The back of a catch net has to be held along a metal post, yet come off for washing or repair. This part is what the net is sewn to.

- Post: round, 16 mm, painted. The part slides on from the lower end before the post is fitted.
- Measured up from the lower edge of a cloth apron that is sewn to the part, the post is straight for 432 mm and then bends forward.
- The back netting is sewn along it from 108 mm up, the apron along the lowest 111 mm.
- Load: the net's own weight and 2.7 g balls.
- Indoor use, handled when the net is put up.
- 4,000 a year.

Holding a net evenly along a post calls for a continuous pocket, not separate ties. It is cut from 0.5 mm fabric on a steel-rule die and closed to a tube, which gives the netting and the apron something to be stitched to at any height.

The bore is 18 mm, 2 over the post. A bore of 16.2 mm would be too tight. It would leave 0.6 mm round the post (3.14 x 0.2); a coat of paint 0.08 mm thick takes 0.5 of that, and a sewn seam easily strays by 1 mm. Woven cloth hardly stretches, so many sleeves would jam on the way up. At 18 mm there is 6.3 mm to spare round the post (3.14 x 2), of which paint and seam take 1.5, and the sleeve still holds a net this light closely enough. The middle of the cloth measures 58.1 mm round (3.14 x 18.5), and the blank is that wide plus the seam.

At 431 mm long it starts level with the apron's edge and ends 1 mm short of the bend, so it isn't forced round the curve, where it would pucker and pull the netting out of line.

The model, in OpenSCAD:

```openscad
// Upright sleeve.

$fn = 96;

CLOTH = 0.5;
TUBE_D = 16;
POCKET_BORE = TUBE_D + 2;  // room for the post's paint and a seam that strays
KNEE_Z = 1258;
KNEE_R = 48;
RIDGE_SLOPE = 22.5;
APRON_Z = [794, 905];

KNEE_BACK = KNEE_R * tan((90 - RIDGE_SLOPE) / 2);
d = POCKET_BORE + 2 * CLOTH;
wall = CLOTH;
length = round(KNEE_Z - KNEE_BACK - APRON_Z[0]) - 1;

module tube() {
    linear_extrude(height = length)
        difference() {
            circle(d = d);
            circle(r = d / 2 - wall);
        }
}

tube();
```
